- Two arc magnets line a small motor's steel can. This part pushes them apart, against a fixed stop on the far side, and holds them there while their glue cures.
- The can is 22.4 mm in bore. The gap to fill is 44 degrees wide, between the magnets' straight ends, which run from 17.7 mm diameter out to the wall.
- Datum: the inside of the can's bottom. The magnets lie from 2.7 to 20.7 mm. A plastic skirt closes the gap at 21.1 mm.
- The rotor, 17 mm across, spins inside at 11,900 rpm and must never be touched.
- It goes in from the open end, after the magnets.
- One per motor, 200,000 a year.

The push should act along the whole magnet, so I use a hairpin with a leg against each one. Bent from 0.8 mm spring wire, it costs a few bends and no tool of its own shape. The bender leaves the legs 12 degrees open, and fitting closes them to the parallel shape drawn.

Each leg lies in the corner between a magnet's end and the can's wall, so it cannot creep inward. That puts the legs 7.3 mm apart between centres. They run straight for 16.6 mm and end level with the magnets.

The bow is a half circle of 3.67 mm radius and rests on the can's bottom. The skirt stands 0.4 mm behind the legs, so the spring is trapped at both ends and needs no fixing. At its nearest, the bow is 9.76 mm from the axis, 1.26 mm clear of the rotor.

CAD program (CadQuery, mm):

```python
"""Magnet spring. Hairpin that pushes the magnets against the can's fixed stop and wall, drawn as fitted.

z = 0 is the centre of its bow, which points to +z: the inside of the can's bottom lies at z = 4.07, and the can's open end toward -z."""

from math import asin, radians, sin
import cadquery as cq

CAN_D = 24.4
CAN_T = 1
CAN_BORE = CAN_D - 2 * CAN_T
MAGNET_Z = -3.7  # the magnets' front ends; this and SPRING_Z count from the outside of the can's bottom
MAGNET_L = 18
MAGNET_ARC = 136
MAGNET_GAP = 180 - MAGNET_ARC  # degrees
SPRING_WIRE = 0.8
SPRING_SEAT_R = (CAN_BORE - SPRING_WIRE) / 2  # each leg lies in the corner between a magnet and the wall
SPRING_SEAT_ANGLE = radians(MAGNET_GAP / 2) - asin(SPRING_WIRE / 2 / SPRING_SEAT_R)
SPRING_R = SPRING_SEAT_R * sin(SPRING_SEAT_ANGLE)
SPRING_Z = -CAN_T - SPRING_WIRE / 2 - SPRING_R  # the centre of its bow, which lies on the can's bottom
SPRING_LEG = round(SPRING_Z - MAGNET_Z + MAGNET_L, 1)

path = (
    cq.Workplane("XZ")
    .moveTo(SPRING_R, -SPRING_LEG)
    .lineTo(SPRING_R, 0)
    .threePointArc((0, SPRING_R), (-SPRING_R, 0))
    .lineTo(-SPRING_R, -SPRING_LEG)
)
spring = (
    cq.Workplane("XY", origin=(SPRING_R, 0, -SPRING_LEG))
    .circle(SPRING_WIRE / 2)
    .sweep(path)
)

result = spring
```
